The feed hose of a dispensing pump ends in a nut for an M20 × 1.5 male thread and needs a 10 mm passage. Design the connection to the pump housing.

Zero is the housing's flat face, on the inlet's axis; z points outward and y up. The face is 42.8 mm wide and runs from y −8 to y 9.5. It has a 10 mm hole with a counterbore 14 mm wide and 3.5 deep, and two tapped M4 holes at x ±15.

Two housing screws, M4 with 3 mm hexagon sockets, stand with their heads down at x ±9.93, z 4.05. The heads end at y 5.5. A key must reach them from below with this part in place, and unscrewing them should help push the housing off its pilot.

Adhesive or paste comes at up to 20 bar. Make 300 a year.

The part is wetted, so it is 316, turned from bar with its plate milled to an outline.

A 13.96 mm spigot enters the counterbore and stops 1.2 mm short of its floor, which leaves the gland for an 11 × 1.5 O-ring. Pressure lifts the flange with 2 × 154 mm² = 308 N, or 154 N a screw.

The plate is 7 mm thick, with 10 mm wide ears round the two M4 holes. Two 3.8 mm holes run up through the ears at x ±9.93, z 4.05, so a 3 mm key passes to the housing screws. Their heads stand 0.5 mm above the ears. When undone they press on the plate and draw the housing off.

A 15 mm neck, 5 mm long, lifts the hose thread clear of the M4 heads. The thread is 12 mm long round the 10 mm bore.

The part in build123d (millimetres):

```python
"""Inlet flange."""

from math import cos, dist, radians, sin
from build123d import *

edge = 0.3
pilot_play = 0.04  # comes off every round spigot
corners = [(1, 1), (-1, 1), (-1, -1), (1, -1)]
clearance_hole = {1.6: 1.8, 2: 2.2, 3: 3.4, 4: 4.5}
block_flats = 34.5
stack_circle = 47
stack_angle = 25
stack_screws = [(x * stack_circle / 2 * sin(radians(stack_angle)), y * stack_circle / 2 * cos(radians(stack_angle))) for x, y in corners]
inlet_d = 20
inlet_length = 12
inlet_bore = 10
inlet_neck_d, inlet_neck, inlet_plate, inlet_ear, inlet_screws, inlet_blend = 15, 5, 7, 10, 30, 2.5
inlet_seat_d = 14
inlet_seat = 3.5
inlet_gland = 1.2
inlet_access_d = 3.8  # lets the key through to the rear stack screws


def outline(*points):
    """Half section of a turned piece as (radius, z), from corners (diameter, z) or (diameter, z, chamfer)."""
    plain, result = [(p[0] / 2, p[1]) for p in points], []
    for k, point in enumerate(points):
        here = plain[k]
        if len(point) == 2:
            result.append(here)
            continue
        for other in (plain[k - 1], plain[(k + 1) % len(plain)]):
            result.append(tuple(a + (b - a) * point[2] / dist(here, other) for a, b in zip(here, other)))
    return result


def half_section(points):
    with BuildSketch(Plane.XZ) as sketch:
        with BuildLine():
            Polyline(points, close=True)
        make_face()
    return sketch.sketch


def facing_front(x, y, z):
    return Location((x, y, z), (90, 0, 0))


inlet_top = inlet_plate + inlet_neck + inlet_length
inlet_outline = outline(
    (inlet_bore, inlet_gland - inlet_seat), (inlet_seat_d - pilot_play, inlet_gland - inlet_seat, edge), (inlet_seat_d - pilot_play, 0), (inlet_neck_d, 0),
    (inlet_neck_d, inlet_top - inlet_length), (inlet_d, inlet_top - inlet_length), (inlet_d, inlet_top, 1.2), (inlet_bore, inlet_top, 1))
inlet_access = [(x, y - block_flats / 2) for x, y in stack_screws if y > 0]


def inlet_plate_sketch():
    with BuildSketch() as sketch:
        Circle(inlet_neck_d / 2 + edge)
        SlotCenterToCenter(inlet_screws, inlet_ear)
        fillet(sketch.vertices().filter_by(lambda v: abs(v.X) < inlet_neck_d / 2), inlet_blend)
    return sketch.sketch


with BuildPart() as piece:
    extrude(inlet_plate_sketch(), inlet_plate)
    Hole(inlet_bore / 2)
    revolve(half_section(inlet_outline), Axis.Z)
    with GridLocations(inlet_screws, 0, 2, 1):
        Hole(clearance_hole[4] / 2)
    with Locations([facing_front(x, 0, z) for x, z in inlet_access]):
        Hole(inlet_access_d / 2)

result = piece.part
```
